Two M6 bolts, 40 mm apart, clamp a telescopic mast at its set height. They pass through two nested aluminium box sections with 3 mm walls, and each pulls with about 9 kN, which would crush the hollow inner section. Inside, that section measures 47 mm along the bolts and 67 mm across them, with 2 mm corners. Design the piece that takes the squeeze. It goes in from the open end and must not need fitting by hand; we need 20 a year.

The piece only has to be a stiff distance between two walls, so a block of 6061 flat bar, 60 x 20 mm, is enough. The bar's own faces stay as they come. One saw length matters: 46.7 mm, which is 0.3 mm less than the space. Only 0.1 mm less would be too little for it to slide in every time: the inside of an extruded section can be some tenths off its nominal size, and a saw cut 0.1 mm. So the saw is set to 0.3 mm less than the smallest inside measured on the delivered sections, held to ±0.1 mm; where that inside is 47.0 mm, this gives the 46.7 mm of the program. One setting of the saw's stop then serves the whole batch, no block needs filing, and at that inside each wall closes on it after 0.2 mm at most.

Two 6.6 mm holes, 40 mm apart, run along that length for the bolts, with 10 mm from each hole's centre to the ends of the 60 mm side. The bolts also keep the block in place, so it needs no other fixing.

The net area is 60 x 20 mm less two holes, about 1,130 mm². Two bolts of 9 kN press it with 16 MPa, which aluminium bears easily. At 20 mm wide it stays well away from the section's rounded corners.

CAD program (CadQuery, mm):

```python
"""Mast plug."""

import cadquery as cq

CLEARANCE = {2.5: 2.9, 3: 3.4, 4: 4.5, 5: 5.5, 6: 6.6, 8: 9, 10: 11, 12: 13.5, 16: 17.5}

MAST_WALL = 3
INNER_D = 53
HEIGHT_BOLTS = (280, 320)
PLUG_LENGTH, PLUG_W, PLUG_H = INNER_D - 2 * MAST_WALL - 0.3, 20, 60       # sawn 0.3 under the smallest inside measured on the delivered sections
PLUG_HOLES = [(sum(HEIGHT_BOLTS) / 2 - z, 0) for z in HEIGHT_BOLTS]


def make_mast_plug():
    """Keeps the height bolts from crushing the posts."""
    return (
        cq.Workplane("XY")
        .box(PLUG_H, PLUG_W, PLUG_LENGTH, centered=(True, True, False))
        .faces(">Z").workplane()
        .pushPoints(PLUG_HOLES)
        .hole(CLEARANCE[6])
    )


result = make_mast_plug()
```
